Inside a gripper, a magnet block on a steel yoke slides 28.5 mm up and down an anodised cavity. It needs a guide that keeps the brittle magnets off the wall. The cavity is 24.2 mm wide, from y = -11.05 to 14.4 mm, round at the rear, with R5.5 corners. Take z = 0 as the magnets' top, whose edge has a 0.3 mm chamfer. For 6.2 mm below it they are 22.1 mm wide, from y = -10 to 13.35; lower down they are 23.6 mm wide, from y = -10.75 to 14.1. Above it the yoke has a waist 2.2 mm high and 22.1 mm wide, from y = -10 to 5, with a rib 8 mm wide back to y = 12. Its head overhangs the waist. The guide passes a 1 mm air hole in the front wall, 1.8 mm off the middle, and must neither cover it nor block the air. Temperatures reach 70 degrees C. We build 1,500 a year.

Acetal slides well on anodised aluminium, and moulding suits a thin sleeve with an odd outline at 1,500 a year.

The band is 8 mm high: a 6 mm skirt round the magnets and a 2 mm shelf round the yoke's waist. Held between the yoke's head and the magnets' top with 0.2 mm of float, it needs no fastening. The skirt's wall is 0.9 mm. At its lower edge it has 0.05 mm of fit inside and 0.1 mm of play to the cavity, 0.15 mm together, where the magnets have 0.3 mm. It therefore touches the wall before the magnets can.

The shelf fills the space behind the yoke and is notched for its rib. A 6 mm split at the front does three jobs: the band can grow when hot, air can pass from end to end, and the air hole stays open as the band goes by. Half a degree of draft frees it from the mould, and a chamfer leads the lower edge along the wall. Over 8 mm the draft draws the band in by 0.07 mm a side, so the fit is gone at the shelf, and the shelf's top is 0.02 mm a side tight on the waist. The split lets it spring open by that, which leaves 0.15 mm of play to the cavity there.

The part in build123d (millimetres):

```python
"""Guide band. A split sleeve round the yoke's waist and the magnets' neck: it centres the magnets and slides in the cavity; its split passes the air hole. z = 0 is the skirt's lower edge, 6 mm below the magnets' top."""

from build123d import *

DRAFT = 0.5  # degrees, on moulded pieces
WIDTH = 40.5
CAVITY_D, CAVITY_W, CAVITY_R = 28.8, 24.2, 5.5  # round at the rear; flats at the sides and the front key the magnets
RELEASE_THREAD = 5
RUN_OUT_W = 3.2
RELEASE_DEPTH = RELEASE_THREAD + RUN_OUT_W
PORT_WALL = 1  # between the floor of the air port in the housing's front and the cavity
CAVITY_FRONT = WIDTH / 2 - RELEASE_DEPTH - PORT_WALL
GUIDE_PLAY = 0.1
GUIDE_T = 0.9
GUIDE_EDGE = 0.3
SKIRT_H = 6
SHELF_H = 2
GUIDE_SPLIT = 6  # room for the band to grow when hot, and for air to pass it
YOKE_CORNER_R = 2
WAIST_REAR = 5
RIB_W, RIB_REAR, RIB_ROOT_R = 8, 12, 3.5  # the yoke's rib: its width, its rear end and the radius at its root
RIB_PLAY = 0.25  # between the yoke's rear and the band's shelf


def cavity_outline(play=0):
    """The magnet cavity, or what slides in it with that play."""
    with BuildSketch() as outline:
        Circle(CAVITY_D / 2 - CAVITY_R)
        with Locations((0, CAVITY_R - CAVITY_FRONT)):
            Rectangle(CAVITY_W - 2 * CAVITY_R, CAVITY_D, align=(Align.CENTER, Align.MIN), mode=Mode.INTERSECT)
        offset(amount=CAVITY_R - play)
    return outline.sketch


def yoke_outline(play, rear, room=0):
    """Follows the cavity's front and sides with that play, and ends short of its rear in a rib; room is added round the rear."""
    with BuildSketch() as outline:
        with Locations((0, rear + room)):
            Rectangle(CAVITY_W - 2 * play, CAVITY_FRONT - play + rear + room, align=(Align.CENTER, Align.MAX))
        fillet(outline.vertices().group_by(Axis.Y)[0], CAVITY_R - play)
        fillet(outline.vertices().group_by(Axis.Y)[-1], YOKE_CORNER_R)
        Rectangle(RIB_W + 2 * room, RIB_REAR + room, align=(Align.CENTER, Align.MIN))
        fillet(outline.vertices().group_by(Axis.Y)[-2].sort_by(Axis.X)[1:-1], RIB_ROOT_R - room)
        fillet(outline.vertices().group_by(Axis.Y)[-1], YOKE_CORNER_R)
    return outline.sketch


height = SKIRT_H + SHELF_H
with BuildPart() as band:
    extrude(cavity_outline(GUIDE_PLAY), height, taper=DRAFT)
    chamfer(band.edges().group_by(Axis.Z)[0], GUIDE_EDGE)
    # Skirt, with a rounded root under the shelf
    extrude(cavity_outline(GUIDE_PLAY + GUIDE_T), SKIRT_H, taper=DRAFT, mode=Mode.SUBTRACT)
    fillet(band.faces().filter_by(Plane.XY).sort_by(Axis.Z)[1].edges(), GUIDE_EDGE)
    # Window for the yoke's waist, in front of the shelf
    with BuildPart(mode=Mode.SUBTRACT) as window:
        extrude(yoke_outline(GUIDE_PLAY + GUIDE_T, WAIST_REAR, RIB_PLAY), height)
        draft(window.faces().filter_by(Plane.XY, reverse=True), Plane.XY, DRAFT)
    with BuildSketch():
        Rectangle(GUIDE_SPLIT, CAVITY_D, align=(Align.CENTER, Align.MAX))
    extrude(amount=height, taper=DRAFT, mode=Mode.SUBTRACT)

result = band.part
```
